A toothed belt pulls a carriage along a beam. Its two ends meet in a clamp block, seven teeth of each lying in grooves. This part presses the belt into those grooves.

Measured from the tops of the block's pads:
- Two pads, 71 mm long, lie on either side of a 19 mm channel; one is 7.5 mm wide, the other 26.5 mm. The block is 17.3 mm thick under them and may be drilled through.
- The belt is 15 mm wide. Its back stands 0.2 mm above the pads before clamping, and should end level with them.
- The beam's wall passes 5.2 mm above the pads, along the whole travel.

The belt pulls with up to 350 N, in either direction, some 900 times an hour. A fitter must be able to open the clamp to change the belt. Each machine has two: 720 a year.

Headroom settles the design. With only 5.2 mm above the pads, a plate and an M4 cap head on top of it would not fit. So the screws come up from below, and this part is the nut.

It is a flat plate of S235, 71 × 34 × 2.66 mm, covering the channel and 7.5 mm of each pad. It leaves about 2.5 mm to the beam. Six M4 threads go through it, in two rows 26 mm apart, so that each row falls on a pad. The pitch along the belt is also 26 mm. Steel suits threads this short: 2.66 mm is 3.8 turns.

The teeth carry the pull, 350 / 7 = 50 N each. The plate only has to keep them seated: it closes on the pads and squeezes the belt by 0.2 mm, so the fitter has no clamping force to judge.

It is laser-cut, drilled and tapped in a jig, and zinc-plated.

CAD program (build123d, mm):

```python
"""Belt jaw."""

import math
from build123d import *

SHEET = 1.52
GAUGE_12 = 2.66
PITCH = {4: 0.7, 5: 0.8, 6: 1, 8: 1.25, 10: 1.5, 12: 1.75, 16: 2}  # metric coarse
MOTOR_HOLES = 69.6
MOTOR_FLANGE = 9
RAIL_H = 17.5
RAIL_PITCH = 60
RAIL_SINK = 8.5
BLOCK_TOP = 30
BLOCK_HOLES = (36, 32)
BELT_PITCH = 5
BELT_BACK = 1.17
PULLEY_HUB = 8
PULLEY_FLANGE = 1.5
PULLEY_FACE = 17
PULLEY_GAP = 11
BOX_D = 35
WEB_Y = (4, 10)
END_SCREW_Z = 38
RAIL_Z = -41
END_T = 15
END_D = 88
MOTOR_IN = 46
IDLER_IN = 41
TEETH = 30
PULLEY_R = TEETH * BELT_PITCH / (2 * math.pi)
BELT_Y = PULLEY_GAP + PULLEY_HUB + PULLEY_FLANGE + PULLEY_FACE / 2
IDLER_W = 20
STUB_FLANGE = 32
STUB_FLANGE_T = 8
BLOCK_X = 40
CARRIAGE_Y = BOX_D + BLOCK_TOP
CLAMP_L = 71
CLAMP_OFF = 15
CLAMP_LOW = 7.5
JAW_W, JAW_HOLES, JAW_NIP = 34, (26, 26), 0.2  # the jaw seats on a pad at each side, and squeezes the belt's back so far
CLAMP_TOP = PULLEY_R + BELT_BACK - JAW_NIP
ARM_COVER_TOP = 58
ARM_BEAM_X, ARM_BEAM_L, ARM_BEAM_Z, ARM_RAIL_L = -613, 1103, 1004, 1080
ARM_X = 300
SUPPORT_T = 20
ARM_CARRIAGE_T = 16
LEFT = (-1, 0, 0)
RIGHT = (1, 0, 0)
REAR = (0, 1, 0)
ON, UNDER = (Align.CENTER, Align.CENTER, Align.MIN), (Align.CENTER, Align.CENTER, Align.MAX)
CUT, HERE, BOTH = Mode.SUBTRACT, Location(), (-1, 1)


def facing(point, way, x=None):
    """A place at that point whose z points that way."""
    return Plane(point, x_dir=x or (REAR if abs(way[0]) > 0.9 else RIGHT), z_dir=way).location


def grid(a, b):
    return [(i * a / 2, j * b / 2) for i in BOTH for j in BOTH]


def row(count, pitch):
    return [(k - (count - 1) / 2) * pitch for k in range(count)]


class Screws:
    """Like screws, on the outer faces of what they hold (z out of the work). grip: from there to the thread; sunk: depth of the counterbore."""

    def __init__(self, size, length, grip, faces, points=((0, 0),), sunk=0, head="cap"):
        self.size, self.length, self.grip, self.sunk = size, length, grip, sunk
        self.places = [face * Pos(*point) for face in (faces if isinstance(faces, list) else [faces]) for point in points]
        self.name = f"{'Screw' if head == 'cap' else 'Button screw'} M{size}x{length}"
        self.standard = f"{'ISO4762' if head == 'cap' else 'ISO7380'} M{size}x{length}"
        self.head, self.thread = head, math.ceil(length + sunk - grip + 1.5 * PITCH[size])


def below(place, depth=0):
    """The same place, that much lower, looking down."""
    return place * Pos(0, 0, -depth) * Rot(180, 0, 0)


def above(place, height):
    return place * Pos(0, 0, height)


def motor_screws(motor):
    return Screws(6, 16, MOTOR_FLANGE, below(motor, MOTOR_FLANGE), grid(MOTOR_HOLES, MOTOR_HOLES))


def rail_holes(length):
    return [(x, 0) for x in row((length - 14) // RAIL_PITCH + 1, RAIL_PITCH)]


def rail_screws(rails, length):
    return Screws(5, 16, RAIL_H, [above(rail, RAIL_H) for rail in rails], rail_holes(length), sunk=RAIL_SINK)


def block_screws(blocks, plate):
    """Each goes 5 into its block."""
    return Screws(5, 16, plate, [above(at, BLOCK_TOP + plate) for at in blocks], grid(*BLOCK_HOLES), sunk=plate - 11)


class BeltAxis:
    """A beam with its rail, motor, belt, idler and carriage. It starts at the idler's end."""

    def __init__(self, at, length, motor_in, rail, rail_x, carriage_x, plate, cover_top):
        self.at, self.length, self.rail_length, self.cover_top = at, length, rail, cover_top
        self.centres, self.phase = length - motor_in - IDLER_IN, (carriage_x + CLAMP_OFF + BELT_PITCH / 2 - IDLER_IN) % BELT_PITCH
        self.idler = at * facing((IDLER_IN, 0, 0), REAR)
        self.motor = self.idler * Pos(self.centres, 0)
        self.ends = [at * Pos(-END_T, 0), at * Pos(length, 0)]
        self.rail = at * facing((rail_x, BOX_D, RAIL_Z), REAR)
        self.blocks = [self.rail * Pos(carriage_x - rail_x + side * BLOCK_X, 0) for side in BOTH]
        self.carriage = at * Pos(carriage_x, CARRIAGE_Y)
        self.clamp, self.cover = at * Pos(carriage_x + CLAMP_OFF, BELT_Y, CLAMP_TOP), at * Pos(length / 2, 0)
        outside = [at * facing((-END_T, 0, 0), LEFT), at * facing((length + END_T, 0, 0), RIGHT)]
        self.motor_screws, self.rail_screws = motor_screws(self.motor), rail_screws([self.rail], rail)
        self.block_screws = block_screws(self.blocks, plate)
        self.end_screws = Screws(6, 20, END_T, outside, [(BOX_D / 2, side * END_SCREW_Z) for side in BOTH], sunk=7)
        self.tension_screw = Screws(5, 50, END_T + IDLER_IN - STUB_FLANGE / 2, outside[0], [(WEB_Y[1] + STUB_FLANGE_T / 2, 0)])
        self.tension_screw.thread += 2  # room to draw the belt tighter
        self.cover_screws = Screws(5, 8, SHEET, self.cover * facing((0, END_D + SHEET, 0), REAR, LEFT),
                                   [(side * (length + END_T) / 2, z) for side in BOTH for z in (-50, cover_top - 13)], head="button")
        self.idler_screw = Screws(6, 12, 1.6, above(self.idler, BELT_Y + IDLER_W / 2 + 1.6), head="button")
        self.jaw_screws = Screws(4, 20, CLAMP_TOP - CLAMP_LOW, below(self.clamp, CLAMP_TOP - CLAMP_LOW), [(x, y) for x in row(3, JAW_HOLES[0]) for y in row(2, JAW_HOLES[1])])
        self.clamp_screws = Screws(5, 20, plate, self.carriage * facing((CLAMP_OFF, plate, 15.5), REAR), [(side * 13, 0) for side in BOTH], sunk=plate - 11)


ARM = BeltAxis(Pos(ARM_BEAM_X, SUPPORT_T, ARM_BEAM_Z), ARM_BEAM_L, MOTOR_IN, ARM_RAIL_L, ARM_BEAM_L / 2, ARM_X - ARM_BEAM_X, ARM_CARRIAGE_T, ARM_COVER_TOP)


def bore(d, depth, *places, at=HERE):
    """Holes into the faces at those places; at is where the piece stands."""
    with Locations(*[at.inverse() * place for place in places]):
        Cylinder(d / 2, depth, align=UNDER, mode=CUT)


def tap(size, thread, *places, at=HERE, pitch=None):
    """Tapped holes: the thread at its major diameter, and the drill two pitches deeper."""
    pitch = pitch or PITCH[size]
    bore(size, thread, *places, at=at)
    bore(size - pitch, thread + 2 * pitch, *places, at=at)


def tap_for(at, *sets, through=0):
    """Tapped holes for those screws: blind, or through a wall that thick."""
    for screws in sets:
        mouths = [above(place, -screws.grip) for place in screws.places]
        if through:
            bore(screws.size, through, *mouths, at=at)
        else:
            tap(screws.size, screws.thread, *mouths, at=at)


with BuildPart() as jaw:
    Box(CLAMP_L, JAW_W, GAUGE_12, align=ON)
    tap_for(ARM.clamp, ARM.jaw_screws, through=GAUGE_12)

result = jaw.part
```
